Operators in wet gloves open this cap at every refill of a drone's spray tank. From the mouth of the polyethylene neck downward, its 80 x 3 mm external thread runs from 2 to 14.5 mm, and a 90 mm flange lies 19 mm down. A flat rubber ring, 80 mm across and 2 mm thick, seals on the mouth and is pressed to 1.7 mm. A bought breather screws into the middle of the cap from above, with an M8 x 1 thread 6 mm long. The cap sees crop chemicals, sun and dust, and must seal by hand force alone. The yearly quantity is 200.

A moulded cap would need an unscrewing tool, which 200 pieces a year cannot repay. I turn it from acetal bar, which cuts cleanly, is stiffer than the neck and slides on polyethylene without sticking.

The skirt reaches 18 mm below the ceiling. With the ring pressed to 1.7 mm it ends 2.7 mm above the flange, so the ring always seats first. About 10 mm of thread engages, a little over three turns.

The top 6 mm of the bore is relieved to 80.6 mm. It gives the threading tool its run-out and the ring its place.

The wall is 6 mm, which makes the cap 92 mm across. Twelve flutes, 2.5 mm deep, give a wet glove its grip and leave 3.5 mm over the thread. The top is 6 mm thick, as long as the breather's thread.

The part in OpenSCAD (millimetres):

```openscad
// Filler cap.

$fn = 192;

LEAD_IN = 0.5;
FILLER_D = 80;
FILLER_PITCH = 3;
CAP_WALL = 6;
CAP_TOP = 6;
CAP_DEPTH = 16;
FILLER_FLUTES = 12;
FLUTE_D = 16;
FLUTE_DEPTH = 2.5;
SEAL_T = 2;
VALVE_THREAD = 8;

// Outside of a screw cap, from its mouth; its ceiling is z = 0.
function cap_outside(d, depth, top) =
    let (rim = d / 2 + CAP_WALL)
    [[rim - 1, -depth], [rim, 1 - depth], [rim, top - 2], [rim - 2, top]];

// Inside of a screw cap, from its ceiling to its mouth.
function cap_inside(d, pitch, depth) =
    let (relief = 2 * pitch)
    [[d / 2 + 0.3, 0], [d / 2 + 0.3, -relief], [d / 2, -relief],
     [d / 2, LEAD_IN - depth], [d / 2 + LEAD_IN, -depth]];

// From the axis of a cap with a thread of d to the axes of its flutes.
function flute_radius(d) = d / 2 + CAP_WALL - FLUTE_DEPTH + FLUTE_D / 2;

module cap() {
    difference() {
        rotate_extrude()
            polygon(concat(
                cap_outside(FILLER_D, CAP_DEPTH + SEAL_T, CAP_TOP),
                [[VALVE_THREAD / 2, CAP_TOP], [VALVE_THREAD / 2, 0]],
                cap_inside(FILLER_D, FILLER_PITCH, CAP_DEPTH + SEAL_T)
            ));
        for (i = [0 : FILLER_FLUTES - 1])
            rotate([0, 0, i * 360 / FILLER_FLUTES])
                translate([flute_radius(FILLER_D), 0, 0])
                    cylinder(d = FLUTE_D, h = 4 * CAP_DEPTH, center = true);
    }
}

cap();
```
